Two M8 bolts clamp the three leaf springs of a prosthetic foot together. This part takes the end of each bolt on the underside of the sole. Datum: the flat seat on the sole, with depth measured along the bolt.

- The seat is a flat 20 mm across. The hole above it is 12.2 mm wide and 7.2 mm deep, ±0.3 mm, and this part must locate the sole in it.
- The next spring above has an 8.2 mm hole.
- The bolt's end reaches 1.7 mm below the seat.
- Clamp force is 13.7 kN, and it must squeeze the sole.
- The shell's floor lies 6.1 mm below the seat on the axis, but only 4.0 mm at 10 mm ahead. The shell is soft and must not be cut.
- It is held from below while the bolt is tightened from above, and it works in a damp shell.
- 40 are needed a year.

The bolt ends only 1.7 mm below the seat, so most of the thread has to lie inside the sole. That makes it a sleeve nut. The sleeve is 12 mm across, which locates the sole in its 12.2 mm hole, and 6.3 mm long. It stops 0.9 mm short of the next spring, three times the sole's tolerance, so the clamp force always goes through the sole.

The head is 19 mm across and bears on about 167 mm² of laminate, or 82 MPa at 13.7 kN. It is 3 mm high, falls away at 10° and has a 2 mm rim radius, so no hexagon corner meets the shell. Two blind holes of 2.5 mm take a pin bit. The bit only holds the nut while the bolt's head is turned: the tightening torque, about 22 N·m, would put some 1.8 kN on each pin.

Turned from 42CrMo4, sleeve, seat and thread come out of one chucking and so run true. Nickel plating keeps off the damp.

The part in FreeCAD (millimetres):

```python
"""Metatarsal nut. A sleeve nut whose low domed head has no corner to cut the foot's shell."""

import FreeCAD as App
import Part
from FreeCAD import Vector
from math import cos, radians, sin, tan

lead_in = 0.5
edge_break = 0.3
sleeve_d, sleeve_l = 12, 6.3  # it ends 0.9 short of the middle blade
nut_head_d, nut_head_h, nut_crown_d = 19, 3, 10
nut_dome, nut_rim_r = 10, 2
nut_pin_d, nut_pin_depth, nut_pin_holes = 2.5, 2, [(0, -6.2), (0, 6.2)]  # a two-pin bit holds the nut

nut_rim_z = (nut_head_d - nut_crown_d) / 2 * tan(radians(nut_dome)) - nut_head_h

# The rim's arc runs from the dome to the head's side
sweep = radians(90 - nut_dome)
trim = nut_rim_r * tan(sweep / 2)
arc_x, arc_z = nut_head_d / 2 - nut_rim_r, nut_rim_z + trim
arc_start, arc_middle, arc_end = [
    Vector(arc_x + nut_rim_r * cos(angle), 0, arc_z + nut_rim_r * sin(angle))
    for angle in (-sweep, -sweep / 2, 0)
]

# Half section, with the bore and both chamfers
bore_r = 8 / 2
rim = Part.Arc(arc_start, arc_middle, arc_end).toShape()
sides = Part.makePolygon([
    arc_end,
    Vector(nut_head_d / 2, 0, 0),
    Vector(sleeve_d / 2, 0, 0),
    Vector(sleeve_d / 2, 0, sleeve_l - lead_in),
    Vector(sleeve_d / 2 - lead_in, 0, sleeve_l),
    Vector(bore_r + edge_break, 0, sleeve_l),
    Vector(bore_r, 0, sleeve_l - edge_break),
    Vector(bore_r, 0, -nut_head_h),
    Vector(nut_crown_d / 2, 0, -nut_head_h),
    arc_start,
])
profile = Part.Face(Part.Wire([rim] + sides.Edges))
nut = profile.revolve(Vector(0, 0, 0), Vector(0, 0, 1), 360)

for x, y in nut_pin_holes:
    nut = nut.cut(Part.makeCylinder(nut_pin_d / 2, nut_pin_depth, Vector(x, y, -nut_head_h)))

result = nut
Part.show(result)
```
